A rod-shaped fluorometer, 22 mm in diameter, 145 mm long and 160 g, is to lie alongside a sealed instrument can on an underwater vehicle. This piece goes between the two and keeps them parallel.

The can's barrel is 106 mm in diameter, with 120 mm flanges at its ends that the fluorometer must pass. Two band clamps, 12 mm wide and 68 mm apart between centres, go round can and fluorometer together and press them onto the piece. Take the point midway between the clamps as zero: the fluorometer reaches from 60 mm behind it to 85 mm ahead, and the plain barrel runs at least 55 mm each way.

The can's finish must not be damaged, and the piece should stay put when the clamps are opened to change the sensor. It works in sea water, and we need one.

Both neighbours are round, so the rest is a short bar with a hollow on each side. With only one to make, I sinter it in PA12, which is gentle on the can's finish and needs no protection from the sea.

The flanges stand 7 mm above the barrel. I make the rest 8 mm thick at its thinnest, which carries the fluorometer past them with 1 mm to spare.

The bar is 16 mm wide. On the can's side it follows the 53 mm radius, which gives a broad face for bonding, so it stays in place when the clamps are open. On the other side an 11 mm radius forms a cup 2.5 mm deep and 14 mm wide. The rod can't roll out of it while the bands are being drawn tight.

At 92 mm long it runs 6 mm past the outer edge of each clamp. Both bands therefore press on solid material, and the fluorometer is held at two places.

The part in build123d (millimetres):

```python
"""Sensor rest. Lies between can and fluorometer, under both band clamps. Origin: on the can's axis."""

from build123d import *

CAN = dict(d=106, bore=98, length=224, flange=120, flange_l=10, seat=99, mouth=101.2, plate=8, spigot=15, recess=72,
           grooves=(3.6, 8.4), groove_w=3.4, groove_d=95, ring=92, cord=2.5, screw=4, screw_r=55, screws=4, tap=12.2, step=None)
CAN_BAND_Y = (-449, -381)
FLUOROMETER_D = 22
REST_T = 8
REST_W = 16
REST_OVER = 12
FLUOROMETER_R = (CAN["d"] + FLUOROMETER_D) / 2 + REST_T  # clear over the can's flange

with BuildPart() as rest:
    with BuildSketch():
        with Locations((CAN["d"] / 2 + REST_T / 2, 0)):
            Rectangle(REST_T + 5, REST_W)
        Circle(CAN["d"] / 2, mode=Mode.SUBTRACT)
        with Locations((FLUOROMETER_R, 0)):
            Circle(FLUOROMETER_D / 2, mode=Mode.SUBTRACT)
    extrude(amount=(CAN_BAND_Y[1] - CAN_BAND_Y[0]) / 2 + REST_OVER, both=True)

result = rest.part
```
